The top of a clear storage case carries a printed label, but the user must still see the probe holders through it.

- The lid's flat top measures 63.4 x 77.4 mm inside its rounded edges.
- From the lid's centre, the holders' bodies and needles lie within 20 mm to either side, and from 25 mm in front to 20 mm behind.
- The main text needs a strip 14 mm deep along the rear edge; a second line needs 8 mm along the front.
- The case is wiped with a damp cloth and stays at room temperature.
- 1,000 labels a year.

A frame does both jobs. The outline is 62.5 x 76.5 mm, which keeps it about 0.45 mm inside the flat area all round, so no edge lifts over the lid's rounding.

The window is 51 x 49.5 mm and sits 3 mm forward of centre. It shows 25.5 mm to either side, 27.7 in front and 21.7 behind, so bodies and needles are all in view. That leaves 16.5 mm at the rear for the main text, 10.5 at the front, and side strips of 5.75 mm, wide enough to handle without tearing.

Polyester film 0.1 mm thick stands wiping. A steel-rule die cuts both outlines; corners of 1.5 mm outside and 4 mm in the window suit the bent rule and give no point at which to peel or tear.

The part in CadQuery (millimetres):

```python
"""Lid label."""

import cadquery as cq

FILM = 0.1
LID_LABEL, WINDOW, WINDOW_Y = (62.5, 76.5, 1.5), (51, 49.5, 4), -3


def make_label(size):
    width, height, radius = size
    return cq.Workplane("XY").rect(width, height).extrude(FILM).edges("|Z").fillet(radius)


result = make_label(LID_LABEL).cut(make_label(WINDOW).translate((0, WINDOW_Y, 0)))
```
